Design the filling neck for the lid of a small oil tank. It carries the cap and a strainer basket, and the tank breathes through it.

- Lid: 2 mm steel with a 40.5 mm hole. Four slots, 5.5 mm wide, reach 21.75 mm from the hole's centre.
- Seal on the lid: flat rubber ring 44 × 48 mm, 1 mm thick, squeezed to 0.8 mm.
- Under the lid: lock nut M40 × 1.5, 7 mm high.
- Basket: 33.5 mm across just below its rim, tapering evenly to 28 mm at its foot, 70 mm down. The rim is 37 mm wide and 1 mm thick and lies on the neck.
- Cap: 42 × 3 mm thread, 9 mm deep inside; it screws down onto the basket's rim.
- Turning the cap must not turn the neck.
- Air: 5 cm³ drawn in within 15 s, with dust and splashes kept out.
- Load: 300 N pressing down on the cap.
- Mineral oil, -5 to 40 °C; 1,000 a year.

Two outside threads, keys and an air path would take several cutting operations; a mould forms them all at once. Polypropylene stands mineral oil at these temperatures. Two side splits form the threads, and a core forms the bore, which widens from 33 to 34 mm so that the core draws out. The wide end centres the basket.

Four lugs under the flange enter the lid's slots and stop the neck turning. They are 2.6 mm high, against 2.8 mm of squeezed ring and lid, so the nut clamps the lid and not the lugs. The lower part is 10 mm long, enough for those 2.8 mm and the 7 mm nut.

Air passes under the basket's rim through a 3 × 1 mm notch, then along a groove across the cap's thread. The groove opens below the cap's edge, which hoods it. Even 5 cm³ in 1 s makes only 1.7 m/s in the notch.

Under 300 N the 2 mm flange bends with 300 / (π × 40) × 3 / (2² / 6) = 11 MPa.

The part in CadQuery (millimetres):

```python
"""Filler neck. Its flange is sealed to the lid; the cap's thread is above, the lock nut's below."""

import cadquery as cq

M40F = dict(d=40, pitch=1.5, drill=38.5, angle=60)
CAP_THREAD = dict(d=42, pitch=3, drill=39, angle=60)
NECK_FLANGE, NECK_UP, NECK_DOWN, NECK_BORE = (48, 2), 12, 10, (33, 34)  # threads and bore
NECK_VENT, NECK_VENT_R, NECK_NOTCH = 3, 18.5, 1  # the tank breathes over the neck's rim and down a groove, hooded by the cap
LUGS = 4
LUG_R = 21.5
LUG_W = 5
LUG_H = 2.6
CAP_D = 47
MOULD_FILLET = 0.5
DRAFT = 1


neck = (
    cq.Workplane("XY")
    .circle(NECK_FLANGE[0] / 2)
    .extrude(NECK_FLANGE[1])
    .union(cq.Workplane("XY").circle(CAP_THREAD["d"] / 2).extrude(NECK_UP))
    .faces("|Z")
    .faces("<Z[1]")
    .edges(cq.selectors.RadiusNthSelector(0))
    .fillet(MOULD_FILLET)
    .union(cq.Workplane("XY").circle(M40F["d"] / 2).extrude(-NECK_DOWN))
)

lugs = (
    cq.Workplane("XY")
    .polarArray(LUG_R - LUG_W / 2, 0, 360, LUGS)
    .rect(LUG_W, LUG_W)
    .extrude(-LUG_H, taper=DRAFT)
)

bore = (
    cq.Workplane("XZ")
    .polyline([(0, -NECK_DOWN), (NECK_BORE[0] / 2, -NECK_DOWN), (NECK_BORE[1] / 2, NECK_UP), (0, NECK_UP)])
    .close()
    .revolve(360, (0, 0, 0), (0, 1, 0))
)

neck = neck.union(lugs).cut(bore)

for r, z in (NECK_VENT_R, NECK_FLANGE[1] + MOULD_FILLET), (0, NECK_UP - NECK_NOTCH):
    neck = neck.cut(
        cq.Workplane("XY")
        .box(NECK_VENT, CAP_D, NECK_UP, centered=(True, False, False))
        .translate((0, r, z))
    )

result = neck
```
